Along each side of a router's welded base, one member collects the table's load and passes it to the machine's walls. Measured from its middle, eight cross members 100 mm wide and 120 mm high meet its inner side, the first at −1,720 mm and the rest at 490 mm pitch. Short posts 100 mm square stand under it at ±500 and ±1,500 mm. Wall flanges 200 mm wide hold its outer side at 0 and ±2,150 mm, and end members close the frame with inner faces 4,300 mm apart. Each cross member brings up to 2 kN, and its top and underside must run level with this piece. Twenty-four are needed a year, for a painted base indoors.

Between two wall flanges the chord spans 2,150 mm and takes four loads of 2 kN. Treated as a spread 8 kN on pinned ends, the moment is 8,000 × 2,150/8 = 2.15 kN m.

A 100 × 120 × 8 mm S235 hollow section sees about 20 MPa from this and sags about 0.8 mm if it works alone. The posts beneath it and its continuity over the middle flange reduce that. The 120 mm height matches the cross members, so their tops form one level for the table. The 100 mm width covers the posts.

It is sawn square to 4,300 mm and fits between the end members. All neighbours are welded to its outside, so it needs no holes, notches or machining.

CAD program (FreeCAD, mm):

```python
"""Top side chord."""

import FreeCAD as App
import Part
from FreeCAD import Vector

LENGTH = 4500
CHORD = 100
TOP_CHORD = 120
TOP_CHORD_WALL = 8
TUBE_R = 12


def rounded_bar(length, width, height, radius):
    bar = Part.makeBox(length, width, height, Vector(-length / 2, -width / 2, -height / 2))
    long_edges = [e for e in bar.Edges if e.BoundBox.XLength > length / 2]
    return bar.makeFillet(radius, long_edges)


width = CHORD
height = TOP_CHORD
wall = TOP_CHORD_WALL
length = LENGTH - 2 * CHORD
radius = TUBE_R

outer = rounded_bar(length, width, height, radius)
inner = rounded_bar(length, width - 2 * wall, height - 2 * wall, radius - wall)
tube = outer.cut(inner)

result = tube
Part.show(result)
```
